Needed: two a year, to fasten a short steel stay to a concrete wall indoors. The stay keeps a beam post from tipping into the hall.

Requirements:
- The stay is an 80 mm square steel tube that meets the part squarely at its centre.
- It pulls with up to 0.6 kN, straight out of the wall, changing with every ride.
- The wall is rough; 5 mm of grout lies between it and the part.
- The wall takes M16 resin anchors, whose nuts are 24 mm across flats and must be reachable with a socket once the stay is on.

Two anchors are enough for 0.6 kN. They lie level with the stay, 105 mm to each side of its centre, which leaves 65 mm from the tube to the anchor and room for a socket.

The plate is S355 flat bar, 280 x 140 x 20 mm. It is sawn to length, drilled 17.5 mm for the M16 anchors, welded to the stay and painted. The anchor holes are 35 mm from the ends.

Bending is slight: 0.3 kN at 65 mm on a 140 x 20 mm section is about 2 MPa. The height of 140 mm leaves 30 mm above and below the tube for its weld. Straight saw cuts and two holes need no profile cutting.

The part in FreeCAD (millimetres):

```python
"""Stay plate. z is up from its lower edge, so the stay's centre lies at z = 70; x runs level along the wall."""

import FreeCAD as App
import Part
from FreeCAD import Vector

FOOT_T = 20
STAY_PLATE = (280, 140)
STAY_ANCHOR = 105
CLEAR = {3: 3.4, 5: 5.5, 6: 6.6, 8: 9, 10: 11, 12: 13.5, 16: 17.5, 20: 21}
Y = Vector(0, 1, 0)
SIDES = (-1, 1)

STAY_ANCHORS = [(side * STAY_ANCHOR, 0) for side in SIDES]


def across_plate(places, length):
    """Clearance for M16 through a 20 mm plate that is sawn from wide flat bar."""
    return [Part.makeCylinder(CLEAR[16] / 2, FOOT_T, Vector(x, FOOT_T / 2, length / 2 + z), -Y) for x, z in places]


width, length = STAY_PLATE
holes = across_plate(STAY_ANCHORS, length)

plate = Part.makeBox(width, FOOT_T, length, Vector(-width / 2, -FOOT_T / 2, 0))

result = plate.cut(holes)
Part.show(result)
```
